One washer has to serve four places in a planetary gearbox, 40,000 a year. In three of them it keeps the end faces of three planets, some of them nylon, off the plate behind them. There the gap is 0.5 mm and a sun wheel of up to 9.8 mm passes through the middle.

In the fourth it lies on an aluminium floor with a 14.6 mm opening, and a steel carrier with a flat face out to 25.6 mm turns against it at 30 rpm. A shaft of 11.99 mm passes through, and the gap is only 0.4 mm. Here it takes 110 N when someone pulls on the mower's wheel. Outside it the fourth place has a round wall of 27 mm, and the other three have the teeth of a ring gear, with their tips on the same 27 mm. All run in grease.

The fourth place sets the sizes. Its gap of 0.4 mm allows a 0.3 mm washer with 0.1 mm of end play. Its shaft sets the bore at 12.4 mm, which leaves 0.2 mm all round and easily clears the suns elsewhere. An outside of 26.4 mm leaves 0.3 mm to the wall and gives the planets a broad face to run on.

Under 110 N the pressure is low: the face between 14.6 and 25.6 mm has 347 mm², so 0.3 MPa. What matters is a hard, smooth surface that keeps steel from digging into aluminium. I stamp it from hardened spring-steel strip in one stroke, bore and rim together, then tumble off the burr. It is a plain flat ring, the same both ways up, so it can't be fitted wrongly.

The part in build123d (millimetres):

```python
"""Thrust washer."""

import math
from build123d import *

WASHER_D = 26.4
WASHER_BORE = 12.4
WASHER_T = 0.3


def chamfered(corners):
    """Corners (diameter, z), or (diameter, z, chamfer), as plain points."""
    points = []
    for k, (d, z, *size) in enumerate(corners):
        for other in (corners[k - 1], corners[(k + 1) % len(corners)]) if size else ():
            share = size[0] / math.hypot((other[0] - d) / 2, other[1] - z)
            points.append((d + (other[0] - d) * share, z + (other[1] - z) * share))
        if not size:
            points.append((d, z))
    return points


def half_section(*corners):
    with BuildSketch(Plane.XZ) as section:
        with BuildLine():
            Polyline([(d / 2, z) for d, z in chamfered(corners)], close=True)
        make_face()
    return section.sketch


def ring_section(bore, outside, start, end, chamfer=None):
    size = (chamfer,) if chamfer else ()
    return half_section((bore, start, *size), (outside, start, *size), (outside, end, *size), (bore, end, *size))


with BuildPart() as washer:
    revolve(ring_section(WASHER_BORE, WASHER_D, 0, WASHER_T), Axis.Z)

result = washer.part
```
